This part joins two crossed ball slides in a probe positioner, each with 12.5 mm of travel. Origin: middle of its underside, x toward the probe, z up.

- Cheeks: the lower slide's pair seats at z 0, the upper's at z 10. Each pair is forced apart by 90 N, on lips 0.5 mm high with outer faces 13.5 mm from the middle. M2.5 screws: lower (±7, ±16), upper (±16, ±15.5).
- The upper slide passes at z 10.3.
- X drive, at z -4: a screw pushes a 3 mm ball, tip at x -21; a 5 mm spring pushes back at x -10.5 with 17 N. Channel: 10 mm wide, floor z -7.5.
- Y spring: 5 mm, at x -0.5, z 5, between a 7 mm plug and the upper slide's lug, 4.5 mm wide, which reaches down to z 2.8 and has its spring face at y -10 in mid-travel.
- Crank pin: 3 x 16 mm, at (4.5, 9.5), top z 19.8.
- Rear screw block: two M2.5, y ±5, z 6.
- 360 a year.

Two slides cross here, so the saddle is a 40 mm square block of 6061-T6 aluminium, milled, with cheek grooves along x below and along y above. The grooves are 0.7 mm deep for lips of 0.5 mm. The lips bear on the outer walls, which take the 90 N, and the cheeks still seat flat.

The 10 mm of height just houses the Y spring: its 7 mm plug seat leaves 1.5 mm above and below. The crank pin is pressed in 6.2 mm deep, with 0.8 mm of wall beside the spring's bore.

A lug under the rear, 7 mm wide, takes the X screw's ball behind and the return spring in front. Both act on one line, so they don't tip the slide. It ends 1.3 mm above the channel's floor.

The lower cheeks' screws go in from above. Their heads are sunk 2.7 mm, because the upper slide passes only 0.3 mm over the saddle's top.

The model, in CadQuery:

```python
"""Saddle. Its underside, the brief's z 0, lies at z 26 here; x and y are the brief's."""

from math import cos, radians, tan
import cadquery as cq


def both(size, middle=0):
    return middle - size / 2, middle + size / 2


PRESS = 0.02  # on a pressed shaft
GAP = 0.3  # between sliding plates
PITCH = {2: 0.4, 2.5: 0.45, 3: 0.5, 4: 0.7, 5: 0.8, 6: 1, 10: 1.5}  # ISO 261
CLEAR = {2: 2.4, 2.5: 2.9, 3: 3.4, 4: 4.5, 5: 5.5, 6: 6.6, 10: 11}  # ISO 273
COUNTERBORE = {2: 4.2, 2.5: 5, 3: 6, 4: 8, 5: 10, 6: 11, 10: 18}
SUNK = {2: 2.2, 2.5: 2.7, 3: 3.2, 4: 4.3, 6: 6.5}  # a counterbore that just hides the head
TRAVEL = 12.5
NUT_D = 7
THRUST_BALL_D, BALL_PROUD = 3, 1
SPRING_BORE = 5.4
SPRING_L = 27
LUG_W = 7
BORE_PLUG_L = 3.5
SLIDE_W, SEAM = 40, 0.3
HALF = SLIDE_W / 2
LIP_OUT, LIP_GROOVE_W, LIP_GROOVE_DEPTH = 13.5, 3.2, 0.7
CHEEK_SCREW_Y = 16
X_CHEEK_SCREWS = [(x, y) for y in both(2 * CHEEK_SCREW_Y) for x in both(14)]
Y_CHEEK_SCREWS = [(x, y) for x in both(2 * CHEEK_SCREW_Y) for y in both(31)]
SMALL_THREAD_L = 6  # of blind M2.5 holes
X_BED_TOP, X_CEILING, X_SCREW_Z = 19.5, 26, 22
X_LUG_FRONT = HALF - BORE_PLUG_L - SPRING_L
Y_FLOOR = 36
Y_BLOCK_SCREWS = [(y, 32) for y in both(10)]
Y_SPRING_X, Y_SPRING_Z = -0.5, 31
PLUG_L = 3
Y_LUG = HALF - PLUG_L - SPRING_L
Y_GROOVE_W, Y_GROOVE_Z, Y_GROOVE_END = 6, 30.5, Y_LUG + TRAVEL / 2  # to the middle of its round floor and end
CRANK_X = 4.5
CRANK_Y = 9.5
CRANK_PIN_D, CRANK_PIN_L, CRANK_PIN_Z = 3, 16, 29.8  # diameter, length and the height of its lower end


def tap(body, face, points, d, depth):
    """Blind threads, drilled two pitches deeper."""
    body = body.copyWorkplane(face).pushPoints(points).hole(d, depth)
    return body.copyWorkplane(face).pushPoints(points).hole(d - PITCH[d], depth + 2 * PITCH[d])


def ball_seat(at):
    """A thrust ball is pressed in until it bears on the drill's cone of 140 degrees."""
    r, slope = (THRUST_BALL_D - PRESS) / 2, radians(20)
    cone = r * tan(slope)
    straight = THRUST_BALL_D / 2 * (1 + 1 / cos(slope)) - BALL_PROUD - cone
    return (
        cq.Workplane("XY", origin=at)
        .polyline([(0, 0), (0, r), (straight, r), (straight + cone, 0)])
        .close()
        .revolve(360, (0, 0), (1, 0))
    )


top = cq.Workplane("XY", origin=(0, 0, Y_FLOOR))
ceiling = cq.Workplane("XY", origin=(0, 0, X_CEILING))
side = cq.Workplane(cq.Plane(origin=(-HALF, 0, 0), xDir=(0, -1, 0), normal=(-1, 0, 0)))

saddle = ceiling.rect(SLIDE_W, SLIDE_W).extrude(Y_FLOOR - X_CEILING).edges("|X").chamfer(SEAM)

lip_spacing = 2 * LIP_OUT - LIP_GROOVE_W
saddle = saddle.cut(
    cq.Workplane("XY", origin=(0, 0, X_CEILING))
    .rarray(1, lip_spacing, 1, 2)
    .rect(SLIDE_W, LIP_GROOVE_W)
    .extrude(LIP_GROOVE_DEPTH)
).cut(
    cq.Workplane("XY", origin=(0, 0, Y_FLOOR))
    .rarray(lip_spacing, 1, 2, 1)
    .rect(LIP_GROOVE_W, SLIDE_W)
    .extrude(-LIP_GROOVE_DEPTH)
)

lug_z = X_BED_TOP + GAP
saddle = saddle.union(
    cq.Workplane("XY", origin=(-HALF, -LUG_W / 2, lug_z))
    .box(X_LUG_FRONT + HALF, LUG_W, X_CEILING - lug_z, centered=False)
).cut(ball_seat((-HALF, 0, X_SCREW_Z)))

# the upper slide's lug runs here
groove_l = 2 * (HALF + Y_GROOVE_END)
groove_end = (Y_SPRING_X, Y_GROOVE_END, Y_GROOVE_Z)
saddle = (
    saddle.cut(
        cq.Workplane("XY", origin=(Y_SPRING_X, -HALF, Y_GROOVE_Z))
        .slot2D(groove_l + Y_GROOVE_W, Y_GROOVE_W, 90)
        .extrude(Y_FLOOR - Y_GROOVE_Z)
    )
    .cut(cq.Workplane("XZ", origin=groove_end).circle(Y_GROOVE_W / 2).extrude(groove_l))
    .cut(cq.Workplane("XY", origin=groove_end).sphere(Y_GROOVE_W / 2))
)

spring_mouth = (Y_SPRING_X, HALF, Y_SPRING_Z)
saddle = saddle.cut(
    cq.Workplane("XZ", origin=spring_mouth).circle(SPRING_BORE / 2).extrude(SPRING_L)
).cut(
    cq.Workplane("XZ", origin=spring_mouth).circle(NUT_D / 2).extrude(PLUG_L + 0.5)
)

# Reamed under size, for pressed ISO 2338 dowels.
saddle = saddle.cut(
    cq.Workplane("XY", origin=(CRANK_X, CRANK_Y, CRANK_PIN_Z))
    .circle((CRANK_PIN_D - PRESS) / 2)
    .extrude(CRANK_PIN_L)
)

saddle = (
    saddle.copyWorkplane(top)
    .pushPoints(X_CHEEK_SCREWS)
    .cboreHole(CLEAR[2.5], COUNTERBORE[2.5], SUNK[2.5])
)
saddle = tap(saddle, top, Y_CHEEK_SCREWS, 2.5, SMALL_THREAD_L)
saddle = tap(saddle, side, Y_BLOCK_SCREWS, 2.5, SMALL_THREAD_L)

result = saddle
```
